Each arm of the drone slides in a sleeve, a tube 29 mm outside. Two supports, 72 mm apart, hold each sleeve between two flat decks whose facing sides are 37 mm apart. Design the support; one design serves all eight places, so we need 320 a year.

Measure from the sleeve's axis, which lies midway between the decks. M3 screws come through both decks, 14.5 mm to either side of the axis, and reach 6.5 mm past the deck's face. A screw head 7 mm wide travels along the top of the sleeve, reaching 15.5 mm above the axis, and has to pass. At the inner supports a 2 mm pin, put in from below, must stop the sleeve from turning.

A rough landing bends the arm with 22.6 N m at the inner support, so the outer one sees 22.6 / 0.072 = 314 N up or down. It is dry there.

With 314 N to pass from sleeve to deck, a plain block is enough. It is 37 x 37 mm, so that it fills the space between the decks and spaces them, and 8 mm along the sleeve. I mill it from 6061-T6 on a carrier, which is then faced off, and anodise it.

The bore is 29.24 mm, which leaves 0.12 mm all round for glue. Above it a notch 8.5 mm wide runs up to 16.3 mm from the axis, so the passing screw head has 0.75 mm on each side and 0.8 mm above. That leaves 2.2 mm of metal under the deck.

The four M3 threads are 7.5 mm deep, 1 mm more than the screws reach, and end clear of the bore. A 2 mm hole from below takes the pin. Every block has it, though only the inner ones use it, so there is one part and one jig.

The part in CadQuery (millimetres):

```python
"""Sleeve block. The sleeve runs along Z; Y points up."""

import cadquery as cq

M3 = 3
GLUE = 0.12
BLOCK_W = 37
BLOCK_H = 37
BLOCK_T = 8
BLOCK_PITCH = 29
BLOCK_CORNER, BLOCK_THREAD, BLOCK_NOTCH = 1.5, 7.5, (8.5, 16.3)
SLEEVE_D = 29
DOWEL_D = 2


def block_opening():
    """The seat of the sleeve, and the notch that lets the guide screw by."""
    notch = (
        cq.Workplane("XY")
        .box(*BLOCK_NOTCH, BLOCK_T, centered=(True, False, True))
        .edges("|Z")
        .fillet(2.2)
    )
    seat = cq.Workplane("XY").circle(SLEEVE_D / 2 + GLUE).extrude(BLOCK_T / 2, both=True)
    return seat.union(notch)


threads = (
    cq.Workplane("XZ", origin=(0, BLOCK_H / 2, 0))
    .pushPoints([(x * BLOCK_PITCH / 2, 0) for x in (-1, 1)])
    .circle(M3 / 2)
    .extrude(BLOCK_THREAD)
)
dowel = cq.Workplane("XZ").circle(DOWEL_D / 2).extrude(BLOCK_H)

block = (
    cq.Workplane("XY")
    .box(BLOCK_W, BLOCK_H, BLOCK_T)
    .edges("|Z")
    .fillet(BLOCK_CORNER)
    .cut(block_opening())
    .cut(threads)
    .cut(threads.mirror("XZ"))
    .cut(dowel)
)

result = block
```
